Children must not get at the cells of a classroom robot without a tool. Design the cover that shuts them in from below, 3,000 a year.

Datum: underside of the deck, centreline, in line with the axle; y rearward, depths downward, mm.
- Battery holder: x ±29, y -15 to 47. Its front and rear walls are open for fingers over x ±14.5, from a depth of 7.4 down. The thickest cells reach a depth of 16.7, with metal cases under a thin label.
- A standoff with an M3 thread ends at depth 17, at y -19.5 on the centreline.
- A tail plate hangs down behind, from y 59.5 to 61. Its slot is 12.6 wide and spans depths 16.7 to 20.3.
- Gearboxes stand at x ±29.7, from y -26 to 11.3. Their nuts and screw ends stand in to x ±25, from y -23.7 to -17.3, centred at depths 11.3 and 28.8.

It carries four cells of 23 g if they drop out of the holder. A teacher changes the cells with one screwdriver.

The cover lies 0.3 mm under the thickest cells, so it should be an insulator. Flat acrylic, laser-cut, needs no tooling and comes off the laser with a clean edge.

A 12 mm tongue hooks into the tail's slot and one screw holds the other end, so there is a single screw to undo. The sheet is 3 mm thick and the tongue has 0.3 mm play all round. It stands 2 mm out behind the tail, and shoulders beside it stop 0.3 mm short of the tail plate.

The plate is 58 mm wide, as wide as the holder, which leaves 0.7 mm to each gearbox. Its rear corners are cut back towards the tongue. In front it keeps its 58 mm as far as y -13. Cuts of 17 x 20 mm at the front corners would let a fingertip touch both ends of the first cell: along its centreline 9 mm would lie bare at one end and 6 mm at the other. Slid 3.5 mm forward to unhook, it still clears the motor nuts by 0.8 mm on its way down.

Past a bare plate a fingertip would also reach the sides of the first and last cells, through the openings in the holder's end walls. Upright strips of the same sheet, 9 mm high, are cemented on the plate to screen them. Plate and strips are annealed first, since cement crazes a fresh laser-cut edge. One strip stands behind, over x ±16 at y 51 to 54, and still clears the holder by 0.5 mm when the cover is slid forward. Two stand in front at y -18.5 to -15.5, from x 4 to 16 on either side of the standoff, on a step of the plate 32 mm wide that ends at y -19. In front a 12 mm ear reaches the standoff. Its 3.4 mm hole has at least 4.3 mm of material all round, since acrylic cracks from thin edges.

The part in OpenSCAD (millimetres):

```openscad
// Battery cover. It shuts the cells in: its tongue lies in the tail's slot, and one screw holds its ear.
// x and y are the brief's; z runs up from the cover's underside, which lies at depth 20

$fn = 96;

SHEET = 1.5;
BEND_R = 1.5;
BEND_ZONE = SHEET + BEND_R;
M3_LOOSE = 3.4;
DECK_END = 58;
RUNNER_HALF = 12;
TONGUE_PLAY = 0.3;
HOLDER_Y = 16;
HOLDER_SIZE = [58, 62, 16];
LID_T = 3;
LID_FRONT = -13;
LID_SCREW = [0, -19.5];
LID_EAR = 6;
LID_STEP_HALF = 16;
LID_STEP_FRONT = -19;
LID_TONGUE_W = 12;
LID_TONGUE_OUT = 2;
SCREEN_H = 9;
SCREEN_GAP = 8;
SCREENS_Y = [-17, 52.5];
TAIL_Y = DECK_END + BEND_ZONE;

// A symmetric outline from its right half.
function whole(half) = concat(
    half,
    [for (i = [len(half) - 1 : -1 : 0]) [-half[i][0], half[i][1], half[i][2]]]
);

function xy(p) = [p[0], p[1]];
function unit(v) = v / norm(v);

// The arc that rounds corner b, between its neighbours a and c.
function rounded(a, b, c, r) =
    let (
        u = unit(a - b),
        v = unit(c - b),
        angle = acos(u * v),
        centre = b + unit(u + v) * r / sin(angle / 2),
        start = b + u * r / tan(angle / 2) - centre,
        from = atan2(start[1], start[0]),
        turn = (u[1] * v[0] - u[0] * v[1] > 0 ? 1 : -1) * (180 - angle),
        steps = ceil($fn * abs(turn) / 360)
    )
    [for (i = [0 : steps]) centre + r * [cos(from + turn * i / steps), sin(from + turn * i / steps)]];

// A face through corners [x, y, radius].
module outline(corners) {
    n = len(corners);
    polygon([
        for (i = [0 : n - 1])
            each rounded(xy(corners[(i + n - 1) % n]), xy(corners[i]), xy(corners[(i + 1) % n]), corners[i][2])
    ]);
}

half = HOLDER_SIZE[0] / 2;
holder_end = HOLDER_Y + HOLDER_SIZE[1] / 2;
shoulder = TAIL_Y - SHEET - TONGUE_PLAY;

module lid() {
    linear_extrude(LID_T)
        difference() {
            outline(whole([
                [LID_EAR, LID_SCREW[1] - LID_EAR, 4],
                [LID_EAR, LID_STEP_FRONT, 2],
                [LID_STEP_HALF, LID_STEP_FRONT, 0.5],
                [LID_STEP_HALF, LID_FRONT, 2],
                [half, LID_FRONT, 3],
                [half, holder_end, 3],
                [RUNNER_HALF, shoulder, 3],
                [LID_TONGUE_W / 2, shoulder, 0.3],
                [LID_TONGUE_W / 2, TAIL_Y + LID_TONGUE_OUT, 1.5]
            ]));
            translate(LID_SCREW)
                circle(d = M3_LOOSE);
        }
}

// strips cemented on, which screen the openings in the holder's end walls
module screens() {
    translate([0, 0, LID_T])
        linear_extrude(SCREEN_H)
            difference() {
                for (y = SCREENS_Y)
                    translate([0, y])
                        square([2 * LID_STEP_HALF, LID_T], center = true);
                translate([0, SCREENS_Y[0]])
                    square([SCREEN_GAP, 2 * LID_T], center = true);  // room for the standoff
            }
}

union() {
    lid();
    screens();
}
```
